When a delivery robot brakes hard or someone leans on its front, the body dips onto two rubber buffers. Each buffer hangs under the robot's deck on the part we need here.

The deck is a 3 mm plate with a 6.6 mm hole, and an M6 x 16 screw comes through it from above. The buffer is 25 mm across and has an M6 stud 10 mm long in its top face. That face must lie 77 mm below the deck's underside, square to the axis, so that the buffer just touches the arm beneath it at rest.

The arm can rise 6.5 mm before it meets its stop. At the buffer's 8 N/mm that is 52 N, straight up the axis. The place is dry and indoors. 2,000 a year.

This is a spacer with a thread in each end, so it is turned from round bar: faced to 77 mm, chamfered and tapped.

Strength does not size it. 52 N on the ring round the M6 thread is about 0.2 MPa. The diameter comes from the seat: 20 mm supports most of the 25 mm buffer, and gives the deck a broad face to clamp against. Aluminium 6061-T6 at that size is light, threads well and needs no coating in a dry place.

Both ends are alike, so it can't be fitted the wrong way round. Each has 15 mm of full M6 thread in a hole 19 mm deep. The deck's screw reaches 13 mm in and the buffer's stud 10 mm, so neither meets the bottom before it clamps.

The model, in build123d:

```python
"""Buffer post. Its lower end, where the buffer seats, is z = 0; its top meets the deck's underside.
CASTOR_H (the arm's underside), BUFFER_Z and DECK_Z are heights above the floor."""

from build123d import *

CASTOR_H = 88
CASTOR_ARM_T = 5
BUFFER, BUFFER_POST_D, BUFFER_THREAD = (25, 30, 10), 20, 15  # across, high, stud
DECK_Z = 200
UP = (Align.CENTER, Align.CENTER, Align.MIN)
DOWN = (Align.CENTER, Align.CENTER, Align.MAX)
BUFFER_Z = CASTOR_H + CASTOR_ARM_T + BUFFER[1]
BUFFER_POST_L = DECK_Z - BUFFER_Z

with BuildPart() as post:
    Cylinder(BUFFER_POST_D / 2, BUFFER_POST_L, align=UP)
    chamfer(post.edges().filter_by(GeomType.CIRCLE), 0.5)
    with Locations(Plane.XY.offset(BUFFER_POST_L), -Plane.XY):
        Cylinder(3, BUFFER_THREAD, align=DOWN, mode=Mode.SUBTRACT)  # M6
        Cylinder(2.5, BUFFER_THREAD + 4, align=DOWN, mode=Mode.SUBTRACT)

result = post.part
```
